A servo turns a desktop arm from below through a 25 x 37 x 7 mm ball bearing, and this part joins the servo's horn to the bearing's inner ring. With the bearing's underside as datum, the horn is a 20 mm disc whose upper face lies 5.8 mm up, with a boss 7.95 mm across and 0.8 mm high on it and four M3 threads on a 14 mm circle; the screws come down through the arm's bracket and a flat 28 mm disc, which rests on the bearing's top. The inner ring is 28.8 mm across outside, the fixed servo case begins 2.5 mm below the datum, the drive stalls at 2.5 N m, the arm can tip the joint with as much again, and 1,000 are needed a year.

The horn fits inside the bearing's bore, so the hub is a shallow cup over it, turned from 6061 bar. The 25.01 mm seat, a light press in the ring, and the 8 mm pilot for the horn's boss are cut in one chucking and so run true to each other.

The hollow is 20.2 mm wide, which leaves a 2.4 mm wall. A 28 mm flange, 1 mm thick, catches the inner ring from below, misses the outer one and clears the servo by 1.5 mm.

The cup ends 0.15 mm short of the bearing's top. The four screws therefore pull the ring tight between flange and disc before the hub can touch the disc. They pass a 1.05 mm floor in 3.4 mm holes, and at a stall each carries 2.5 / (4 x 0.007) = 89 N sideways.

CAD program (FreeCAD, mm):

```python
"""Turntable hub. Stands in the 6805's bore, over the base horn.
z = 0 is the flange's underside, 1 mm below the bearing's underside; +z is up."""

import FreeCAD as App
import Part
from FreeCAD import Vector
from math import cos, radians, sin

T = 2.0  # sheet of the arm's base, which carries the bearing
M3_CLEAR = 3.4
PILOT = 8.0  # takes the horn's boss
LEAD = 0.3  # lead-in chamfer on the seat and at the hollow's mouth
COLLAR_TOP = 14.5
HORN_T = 3.0
HORN_HUB_L = 4.0
HORN_FACE = HORN_HUB_L + HORN_T
HORN_R = 7.0  # four holes on a circle of 14
HORN_OUT = COLLAR_TOP + HORN_FACE  # a servo's seat to its horn's outer face
BASE_H = 44.5
UNDER_TOP = BASE_H - T
BEARING_BORE = 25.0
BEARING_W = 7.0
SEAT_DEPTH = 1.0
BEARING_Z = BASE_H - SEAT_DEPTH
STANDOFF_L = 15.0
BOTTOM_PLATE_TOP = UNDER_TOP - STANDOFF_L
RACE_D, HUB_FLANGE_T, HUB_GAP, HUB_BORE = 28.0, 1.0, 0.15, 20.2
HUB_SEAT_D = BEARING_BORE + 0.01  # k6
HORN_SHIM_T = 0.3  # chosen from 0.1 to 0.5 to fill the gap under the base horn: its centre screw clamps it on the shaft, and the 6805 still sets the height
HUB_Z = BEARING_Z - HUB_FLANGE_T
HUB_H = HUB_FLANGE_T + BEARING_W - HUB_GAP
HUB_DEPTH = BOTTOM_PLATE_TOP + HORN_OUT + HORN_SHIM_T - HUB_Z


def horn_holes(turn=0.0):
    return [(HORN_R * cos(radians(turn + a)), HORN_R * sin(radians(turn + a))) for a in range(0, 360, 90)]


def upright(corners):
    """A half section (radius, z), to be revolved about z."""
    points = [Vector(r, 0, z) for r, z in corners]
    return Part.Face(Part.makePolygon(points + points[:1]))


seat = HUB_SEAT_D / 2
hub = upright([(HUB_BORE / 2 + LEAD, 0), (RACE_D / 2, 0), (RACE_D / 2, HUB_FLANGE_T), (seat, HUB_FLANGE_T), (seat, HUB_H - LEAD),
               (seat - LEAD, HUB_H), (PILOT / 2, HUB_H), (PILOT / 2, HUB_DEPTH), (HUB_BORE / 2, HUB_DEPTH), (HUB_BORE / 2, LEAD)])
hub = hub.revolve(Vector(0, 0, 0), Vector(0, 0, 1), 360)
hub = hub.cut([Part.makeCylinder(M3_CLEAR / 2, HUB_H + 1, Vector(x, y, 0)) for x, y in horn_holes()])

result = hub
Part.show(result)
```
